On its undriven side the robot's upper arm swings on a ball bearing in the turret. This piece joins the arm to that bearing, and a motor and the cables pass through it.

Datum: the outer seat on the arm's cheek, positive outward. The cheek is 7 mm thick, with a Ø105 bore and eight M3 threads on Ø112. The bearing is 100 x 125 x 13, and its outer face lies at −9. A reducer on the far side already fixes the joint along its axis, so you must not push on the bearing. It must go in by hand from outside, after the cheek is on.

The motor, 60 mm square and 78 across corners, is centred on the axis. A bundle 21 wide and 13 high lies on its flat side. In a crash the bearing presses with 5 kN across the axis. Grease and dust are light. We need 600 a year.

The bearing's bore and the motor with its cables leave only a thin ring. The bundle's outer corner lies √(43² + 10.5²) = 44.3 mm from the axis, so a clear bore of Ø93 leaves about 2 mm. Under the bearing 3.5 mm of wall remains. I turn it from C45 tube; steel keeps such a thin journal round.

At 5 kN the greatest shear is about 2 × 5,000 / (π × 96.5 × 3.5) = 9 MPa.

The journal is Ø99.98 and slides into the bearing by hand. Its shoulder stops 0.5 mm short of the inner ring, so the joint can find its place along the axis without a side push. The part in the cheek is 0.15 mm smaller than its bore: the bearing centres the stub, then the screws lock it where it lies. They hold it there in work, but not in a crash: even in class 12.9, at about 3.5 kN each, they grip with only 8 × 3.5 × 0.15 = 4.2 kN against 5 kN. The stub then slips by 0.15 mm at most, until it meets the cheek's bore, which takes the load. After a crash, loosen the screws, let the bearing centre the stub again and tighten them.

A flange, Ø119 and 3.5 thick, takes the eight M3 screws.

CAD program (FreeCAD, mm):

```python
"""Shoulder stub."""

import math
import FreeCAD as App
import Part
from FreeCAD import Vector

WIDE_PLAY = 0.15
CLOSE, FLOAT = 0.01, 0.5  # off a gear's pilot or a sliding journal; the gap beside a ring that floats or is shimmed
LEAD = 0.4
CLEAR = {2.5: 2.9, 3: 3.4, 4: 4.5, 5: 5.5, 10: 11}
HUB_Y = 54
CHEEK_PAD = 63
SHOULDER_BEARING = (100, 125, 13)
SHOULDER_STUB = dict(bearing=SHOULDER_BEARING, neck=CHEEK_PAD - HUB_Y, pilot=105, od=119, flange=3.5, bore=93, pcd=112, count=8)
Z = Vector(0, 0, 1)


def polar(r, angle, z=0):
    return Vector(r * math.cos(math.radians(angle)), r * math.sin(math.radians(angle)), z)


def revolved(points):
    """A solid about z from corners (r, z)."""
    corners = [Vector(r, 0, z) for r, z in points]
    section = Part.Face(Part.makePolygon(corners + corners[:1]))
    return section.revolve(Vector(0, 0, 0), Z, 360)


def stepped(steps, inside=False):
    """Corners (r, z) of a turned contour, from (diameter, from, to) in rising z; each outer corner has a lead-in."""
    way, points = -1 if inside else 1, []
    for k, (d, start, end) in enumerate(steps):
        for z, other, along in ((start, k - 1, 1), (end, k + 1, -1)):
            free = way * (d - steps[other][0]) / 2 if 0 <= other < len(steps) else d
            lead = LEAD if min(free, end - start) > 2.2 * LEAD else 0
            points += [(d / 2 - way * lead, z), (d / 2, z + along * lead)][::along] if lead else [(d / 2, z)]
    return points


def turned(outside, inside):
    """A turned body from its outer and inner steps."""
    return revolved(stepped(outside) + stepped(inside, True)[::-1])


def ring(z, pcd, count, start=0):
    """Points on a bolt circle."""
    return [polar(pcd / 2, start + 360 * k / count, z) for k in range(count)]


def stub_steps(stub):
    """The journal slides into its bearing by hand. At the shoulder the bearing centres the stub, and the reducer alone fixes the joint along its axis."""
    d, _, width = stub["bearing"]
    tip, step = -stub["neck"] - width, FLOAT - stub["neck"]
    outside = [(d - CLOSE * math.ceil(d / 50), tip, step), (stub["pilot"] - WIDE_PLAY, step, 0), (stub["od"], 0, stub["flange"])]
    return outside, [(stub["bore"], tip, stub["flange"])]


def stub_holes(stub):
    past = 0.3
    mouths = ring(stub["flange"] + past, stub["pcd"], stub["count"], 180 / stub["count"])
    return [Part.makeCylinder(CLEAR[3] / 2, stub["flange"] + 2 * past, p, Vector(0, 0, -1)) for p in mouths]


stub = SHOULDER_STUB

part = turned(*stub_steps(stub))
part = part.cut(Part.makeCompound(stub_holes(stub)))

result = part
Part.show(result)
```
